Technicians reach a turntable's encoder through an opening in the side of its cast pedestal, and this part closes it. Taking the opening's centre as datum, the window is 206 x 76 mm with 10 mm corners. It lies in a flat, upright recess of 243 x 107 mm with 8.5 mm corners, which has M4 threads at ±112 mm across and ±44 mm up. Because the wall leans in, the recess is 3.1 mm deep at its lower edge and 1.2 mm at its upper. The part carries no load beyond a knock in passing, only has to keep fingers and dust out indoors, and comes off a few times in the table's life. We need 30 a year.

With no load and a flat seat, a plain plate does the job. It is laser cut from 3 mm 5052 sheet, which needs no tooling at 30 a year, then painted. It lies flush at the recess's lower edge and stands about 1.7 mm proud at the upper.

At 240 x 104 mm it leaves a 1.5 mm gap all round, so a painted plate drops into a painted recess without scraping. Its corners are 7 mm, which keeps that gap even round the recess's 8.5 mm corners. The plate overlaps the window by 17 mm at the ends and 14 mm above and below, enough to close it without a gasket for indoor use.

Four 4.5 mm holes take M4 screws, 8 mm in from each edge. The holes are plain, so button heads bear on the face and the plate needs no second operation.

The model, in FreeCAD:

```python
"""Service hatch."""

import FreeCAD as App
import Part
from FreeCAD import Vector

COVER_T = 3
CLEARANCE = {3: 3.4, 4: 4.5, 5: 5.8, 6: 6.6, 8: 9, 10: 11}
PANEL_W = 240
PANEL_H = 104
PANEL_R = 7
PANEL_INSET = 8

PANEL_SCREWS = [(a * (PANEL_W / 2 - PANEL_INSET), b * (PANEL_H / 2 - PANEL_INSET)) for a in (-1, 1) for b in (-1, 1)]

plate = Part.makeBox(PANEL_W, PANEL_H, COVER_T, Vector(-PANEL_W / 2, -PANEL_H / 2, 0))
corners = [e for e in plate.Edges if e.BoundBox.ZLength > COVER_T / 2]
plate = plate.makeFillet(PANEL_R, corners)

screws = [Part.makeCylinder(CLEARANCE[4] / 2, COVER_T, Vector(x, y, 0)) for x, y in PANEL_SCREWS]
plate = plate.cut(screws)

result = plate
Part.show(result)
```
